Friction stir welding of 6 mm aluminium plate, butted on a hard backing, needs a rotating tool that heats the joint, stirs it and presses on its surface.

- Holder: 25 mm bore, 55 mm deep, closed at the top. An M12 screw clamps from the side, 25 mm above the holder's lower face.
- The holder's face must stay at least 20 mm above the plate.
- The axis stands square to the plate and turns clockwise seen from above.
- Loads: 10 kN down, 2 kN along the seam, and about 60 N m from the softened metal.
- The working end runs at 400 to 500 °C.
- It must not touch the backing.
- 210 a year; it wears and is replaced.

The tool is turned from stainless 420, hardened, and ground on its shank to 24.98 mm. It bottoms in the bore, so the thrust bypasses the clamp screw. A flat 16 mm long and 1 mm deep takes that screw.

The pin is 5.5 mm long, leaving 0.5 mm to the backing, and tapers from 7 to 4.5 mm. Three flats, 2.7 mm from the axis, stir the metal. If the pin alone took 2 kN at mid-length, flats that ran up to the shoulder would leave its root 356 MPa of bending, counting only the 5.4 mm core. That bending reverses at every turn, and in a sharp corner it would start a crack. So the flats stop 0.5 mm short of the shoulder, which leaves the root its full 7 mm and 163 MPa, and a 0.5 mm radius runs all round it. This reaches 0.4 mm out from the pin; the scrolls leave 0.55 mm for it. The flats end in the same radius, where the core sees at most 291 MPa.

The 20 mm shoulder presses with about 32 MPa. Because the tool isn't tilted, three scrolls, 1.5 mm wide and 0.6 mm deep, sweep metal inward. The holder's face stays 24.5 mm above the plate.

Life at 500 °C is the weak point and must be tested.

CAD program (CadQuery, mm):

```python
"""Welding tool. z = 0 lies 100 above the holder's lower face, and the pin points down. It stands square to the work and turns clockwise from above: three scrolls sweep the softened metal in under the shoulder, and the pin's flats stir it."""

import math

import cadquery as cq

HOLDER_LENGTH = 100
TOOL_SHANK = 25
TOOL_PLAY = 0.02
TOOL_OUT = 30
FLAT_W = 16
PIN_LENGTH, PIN_FLAT, SCROLL, SCROLL_ARC = 5.5, 2.7, (1.5, 0.6), (3.6, 8.4, 55)  # the scrolls' width and depth; their centre, radius and first angle
PIN_ROOT = 0.5  # the radius round the pin's root; the flats stop so far short of the shoulder, and end in the same radius

TOOL_TIP, LOCK_Z, TOOL_FLAT = -HOLDER_LENGTH - TOOL_OUT, -75, 11.5
SHOULDER = TOOL_TIP + PIN_LENGTH
TOOL_PROFILE = [(0, TOOL_TIP), (4.5, TOOL_TIP), (7, SHOULDER), (20, SHOULDER), (20, TOOL_TIP + 18), (TOOL_SHANK - TOOL_PLAY, TOOL_TIP + 24), (TOOL_SHANK - TOOL_PLAY, -46), (TOOL_SHANK - 2, -45), (0, -45)]


def scroll(turn):
    """A scroll in the tool's shoulder, from outside its rim to the pin."""
    x, r, start = SCROLL_ARC
    width, depth = SCROLL
    inner, outer = r - width / 2, r + width / 2

    def at(radius, angle):
        a = math.radians(angle)
        return x + radius * math.cos(a), radius * math.sin(a)

    middle = (start + 180) / 2
    return (
        cq.Workplane("XY", origin=(0, 0, SHOULDER))
        .moveTo(*at(outer, start))
        .threePointArc(at(outer, middle), at(outer, 180))
        .tangentArcPoint(at(inner, 180), relative=False)
        .threePointArc(at(inner, middle), at(inner, start))
        .tangentArcPoint(at(outer, start), relative=False)
        .close()
        .extrude(depth)
        .rotate((0, 0, 0), (0, 0, 1), turn)
    )


tool = (
    cq.Workplane("XZ")
    .polyline([(d / 2, z) for d, z in TOOL_PROFILE])
    .close()
    .revolve(360, (0, 0), (0, 1))
    .edges(cq.selectors.BoxSelector((-4, -4, SHOULDER - 1), (4, 4, SHOULDER + 1), boundingbox=True))
    .fillet(PIN_ROOT)
)
tool = tool.cut(
    cq.Workplane("XY", origin=(0, -15, LOCK_Z))
    .box(30, 15 - TOOL_FLAT, FLAT_W, centered=(True, False, True))
)

flat = (
    cq.Workplane("XY", origin=(PIN_FLAT, 0, TOOL_TIP))
    .box(2, 8, PIN_LENGTH - PIN_ROOT, centered=(False, True, False))
    .edges(">Z and <X")
    .fillet(PIN_ROOT)
)
for turn in (0, 120, 240):
    tool = tool.cut(scroll(turn)).cut(flat.rotate((0, 0, 0), (0, 0, 1), turn))

result = tool
```
